When a robot's wrist is pushed onto its forearm, a long drive shaft has to find a short one inside the wrist without anyone seeing it. Both end in a spline of module 0.7 with 18 teeth, a 20° pressure angle, 14 mm over the tips and 16 mm long, and the ends stay 2 mm apart; the coupling between them, which this brief is for, is fixed to the short shaft and must let the long one slide. Around it is a 24 mm bore that turns at another speed, it passes up to 19 N m at 2,400 rpm in both directions with as little play as sliding allows, and 100 a year are needed.

A plain sleeve with one internal spline right through serves both ends, so a single pass of a broach makes it. It is turned from 42CrMo4 and broached.

The length is 16 + 2 + 16 = 34 mm, which covers both splines fully. The outside is 20 mm, leaving 2 mm all round to the bore that turns at another speed. At the bottom of the teeth the wall is still 2.9 mm.

Torque loads the flanks lightly: 19 / 0.0063 = 3,000 N over 18 × 1.25 × 16 = 360 mm² is about 8 MPa. So play decides the fit, not strength. The tooth spaces are 0.02 mm wider than the teeth, enough for sliding on one side and for retaining compound on the other.

Both mouths open in a 45° cone 1.4 mm deep. It centres the long shaft before the teeth meet, which matters because the joint is made blind.

The model, in FreeCAD:

```python
"""J6 muff."""

import math
import FreeCAD as App
import Part
from FreeCAD import Vector

LEAD_IN = 0.6


def polar(r, angle):
    return Vector(r * math.cos(math.radians(angle)), r * math.sin(math.radians(angle)), 0)


def rims(shape, r):
    """The circular edges of radius r."""
    return [e for e in shape.Edges if isinstance(e.Curve, Part.Circle) and abs(e.Curve.Radius - r) < 1e-6]


SPLINE_PLAY = 0.02


def flank(module, teeth, backlash, higher=0, steps=2):
    """(radius, half the tooth's angle) at the root, and in even steps from the foot to the tip of a 20 degree involute."""
    pitch, pressure = module * teeth / 2, math.radians(20)
    base, root, tip = pitch * math.cos(pressure), pitch - 1.25 * module, pitch + module + higher

    def half(r):
        a = math.acos(min(base / r, 1))
        return math.degrees((math.pi * module / 2 - backlash) / (2 * pitch) + math.tan(pressure) - pressure - math.tan(a) + a)

    foot = max(base, root)
    return [(r, half(r)) for r in (root, *(foot + (tip - foot) * k / steps for k in range(steps + 1)))]


module, teeth = 0.7, 18
muff_d, muff_bore, muff_length = 20, 11.5, 34


def muff_section():
    """The broach's outline: a sliding fit on the spline's flanks."""
    half = flank(module, teeth, -SPLINE_PLAY, 0.15 * module, 4)
    return [polar(r, 360 * k / teeth + way * h) for k in range(teeth) for way in (-1, 1) for r, h in half[::-way]]


muff = Part.makeCylinder(muff_d / 2, muff_length)
muff = muff.makeChamfer(LEAD_IN, rims(muff, muff_d / 2))
muff = muff.cut(Part.makeCylinder(muff_bore / 2, muff_length))
muff = muff.makeChamfer(2 * module, rims(muff, muff_bore / 2))

points = muff_section()
broach = Part.Face(Part.makePolygon(points + points[:1])).extrude(Vector(0, 0, muff_length))

result = muff.cut(broach)
Part.show(result)
```
